This is the end wall of a sealed control cabinet on a machine that works in spray. It closes the end of a folded body, 410 mm high and 210 deep outside, and carries one side of the door's seal.

Measure from the middle of the wall's back edge: height up, depth toward the door, "outboard" from the wall's outer face.
- The door's edge is 34 mm outboard, and its inner face 214 deep.
- Its foam strip covers 2 to 14 mm outboard; it is 6 thick when free.
- Rivet nuts for the door, in 9 mm holes with 4 mm spacer heads: 20 outboard, at heights -170, 0 and 170.
- Cable glands, all 120 deep: one M25 at height 120, five M16 at -136, -88, -40, 8 and 56.

Equipment goes in through the door opening, so keep that clear. The same piece, turned upside down, closes the other end. 80 a year.

Wall and sealing flange can be one sheet with one bend, which leaves no seam along the foam. I use 4 mm S235, laser-cut with all its holes in the flat, then folded and welded to the body.

The flange turns outward, so the opening keeps its full width for the equipment. It reaches 34 mm, flush with the door's edge. Its front face lies 210 deep, and the nuts' 4 mm heads hold the door off it, so the 6 mm foam is squeezed by a third.

The inner bend radius is 5 mm. The rivet-nut holes start 15.5 mm outboard, clear of the bend, so they stay round. The weld fills the corners beside the bend.

The door holes are symmetrical about mid height, which lets the same piece turn over for the other end.

The part in build123d (millimetres):

```python
"""Cabinet end."""

import functools
import math
from build123d import *

X, Y, Z = (1, 0, 0), (0, 1, 0), (0, 0, 1)
CUT = Mode.SUBTRACT


def grid(us, vs):
    return [(u, v) for u in us for v in vs]


def row(count, pitch, middle=0):
    return [middle + (k - (count - 1) / 2) * pitch for k in range(count)]


def both(size):
    return (-size, size)


CABINET_W = 550
CABINET_H = 410
CABINET_D = 200
CABINET_T = 4
POWER_GLAND, SIGNAL_GLANDS, DOOR_SCREWS = (120, 120), grid(row(5, 48, -40), [120]), grid(both(CABINET_W / 2 + 20), row(3, 170))
DOOR_FLANGE = 34
CABINET_RIM = CABINET_D + 10
RIVET_NUT = 9


def rounded(points):
    """A face through corners (u, v) or (u, v, radius)."""
    corners = [Vector(*p[:2]) for p in points]
    arcs = []
    for k, corner in enumerate(corners):
        radius = points[k][2] if len(points[k]) > 2 else 0
        back, ahead = (corners[k - 1] - corner).normalized(), (corners[(k + 1) % len(corners)] - corner).normalized()
        half = math.radians(back.get_angle(ahead)) / 2
        reach = radius / math.tan(half)
        crown = corner + (back + ahead).normalized() * (radius / math.sin(half) - radius) if radius else None
        arcs.append((corner + back * reach, crown, corner + ahead * reach))
    edges = []
    for k, (start, crown, end) in enumerate(arcs):
        if (start - arcs[k - 1][2]).length > 1e-6:
            edges.append(Edge.make_line(arcs[k - 1][2], start))
        if crown is not None:
            edges.append(Edge.make_three_point_arc(start, crown, end))
    face = Face(Wire(edges))
    return face if face.normal_at().Z > 0 else -face


def outline(points, mode=Mode.ADD):
    add(rounded(points), mode=mode)


def inset(points, by):
    """The line through these points, moved to its left."""
    corners = [Vector(*p[:2]) for p in points]
    lefts = [Vector(0, 0, 1).cross(b - a).normalized() for a, b in zip(corners, corners[1:])]
    moved = [c + (a + b) * (by / (1 + a.dot(b))) for c, a, b in zip(corners, [lefts[0], *lefts], [*lefts, lefts[-1]])]
    return [(p.X, p.Y) for p in moved]


def folded(points, thickness, radius):
    """The section of a folded sheet that lies to the left of these points; a third number is that bend's inner radius."""
    near, far = [p[:2] for p in points], inset(points, thickness)
    for k in range(1, len(points) - 1):
        a, b, c = (Vector(*p[:2]) for p in points[k - 1:k + 2])
        inner, left = points[k][2] if len(points[k]) > 2 else radius, (b - a).cross(c - b).Z > 0
        near[k], far[k] = (*near[k], inner + thickness * left), (*far[k], inner + thickness * (not left))
    outline(near + far[::-1])


def at(x, y, z, way=Z):
    """A place whose own z points that way."""
    return Plane((x, y, z), x_dir=Y if abs(way[0]) > 0.999 else Vector(X) - Vector(way).normalized() * Vector(way).normalized().X, z_dir=way).location


def on(frame, points, z=0, flip=False):
    """Places at points of a frame's own plane, looking along its z or against it."""
    frame = frame.location if isinstance(frame, Plane) else frame
    return [frame * Pos(u, v, z) * Rot(180 * flip, 0, 0) for u, v in points]


def bosses(places, d, length, mode=Mode.ADD):
    """Cylinders that rise from each place, or sink from it if the length is negative."""
    with Locations(*[place * Pos(0, 0, length / 2) for place in places]):
        Cylinder(d / 2, abs(length), mode=mode)


def drill(places, d, depth):
    bosses(places, d, -depth, CUT)


@functools.cache
def make_cabinet_end():
    """With a flange for the door; the weld fills the corners beside its bend.

    The origin is the middle of the cabinet's back: the wall's outer face lies at x = 275, y is height and z is depth.
    """
    w, flange = CABINET_W / 2, CABINET_RIM - CABINET_T
    with BuildPart() as part:
        with BuildSketch(Plane.XZ):
            folded([(w, 0), (w, flange), (w + DOOR_FLANGE, flange)], CABINET_T, 5)
        extrude(amount=CABINET_H / 2, both=True)
        drill([at(w, *POWER_GLAND, X)], 25, CABINET_T)
        drill([at(w, y, z, X) for y, z in SIGNAL_GLANDS], 16, CABINET_T)
        drill(on(Pos(), [p for p in DOOR_SCREWS if p[0] > 0], flange + CABINET_T), RIVET_NUT, CABINET_T)
    return part.part


result = make_cabinet_end()
```
